The electronics cabinet of a bench instrument stands 12 mm behind the machine's frame. At two of the places where cables cross that gap, a tube must shield them from wiping cloths, isopropanol and the holes' edges at the gap.

- Frame wall: 10 mm thick, with a 26 mm hole.
- Cabinet wall: 12 mm thick, with a 26 mm hole on the same axis. Separate spacers set the 12 mm gap.
- The cabinet is pushed straight on and screwed to the frame afterwards; the tube must then stay put by itself.
- Largest set of cables: a flat ribbon 15.2 x 0.95 mm, its middle 7 mm off the axis, with a 1.4 mm coax and a 2 mm lead on the other side.
- A spacer post leaves 20 mm of radius around the axis within the gap.
- No load beyond the cables' own weight; 18 to 28 °C.
- Two per machine, 80 a year.

The ribbon sets the bore. Its outer corners lie √(7.5² + 7.6²) = 10.7 mm from the axis, so it needs at least 21.4 mm. I bore 23 mm straight through, which leaves the coax and the sensor lead their place opposite.

Outside, a 28 mm collar fills the 12 mm gap, and a 25.95 mm spigot reaches 6 mm into each wall. The spigots cover the holes' edges towards the gap and slide in by hand with 0.05 mm of play. The collar stands 1 mm proud of the holes all round, so once the cabinet is screwed on, the tube is trapped and needs neither screw nor glue. The wall is 2.5 mm at the collar and about 1.5 mm at the spigots, ample for a part that carries only cables.

At 80 a year a mould would not pay, so it is turned and bored from acetal rod and parted off. Acetal cuts cleanly, insulates and stands up to isopropanol.

CAD program (CadQuery, mm):

```python
"""Conduit."""

import cadquery as cq

CABINET_GAP = 444 - 432
CONDUIT_D = 28
CONDUIT_STEP, CONDUIT_SPIGOT, CONDUIT_WALL = 2, 6, 2.5

d = CONDUIT_D
spigot_d = d - CONDUIT_STEP - 0.05
broken = 0.3

collar = cq.Workplane("XY").circle(d / 2).extrude(CABINET_GAP)

result = (
    cq.Workplane("XY", origin=(0, 0, -CONDUIT_SPIGOT))
    .circle(spigot_d / 2)
    .extrude(CABINET_GAP + 2 * CONDUIT_SPIGOT)
    .faces("<Z or >Z")
    .edges()
    .chamfer(broken)
    .union(collar)
    .faces(">Z")
    .workplane(origin=(0, 0, 0))
    .hole(d - 2 * CONDUIT_WALL)
)
```
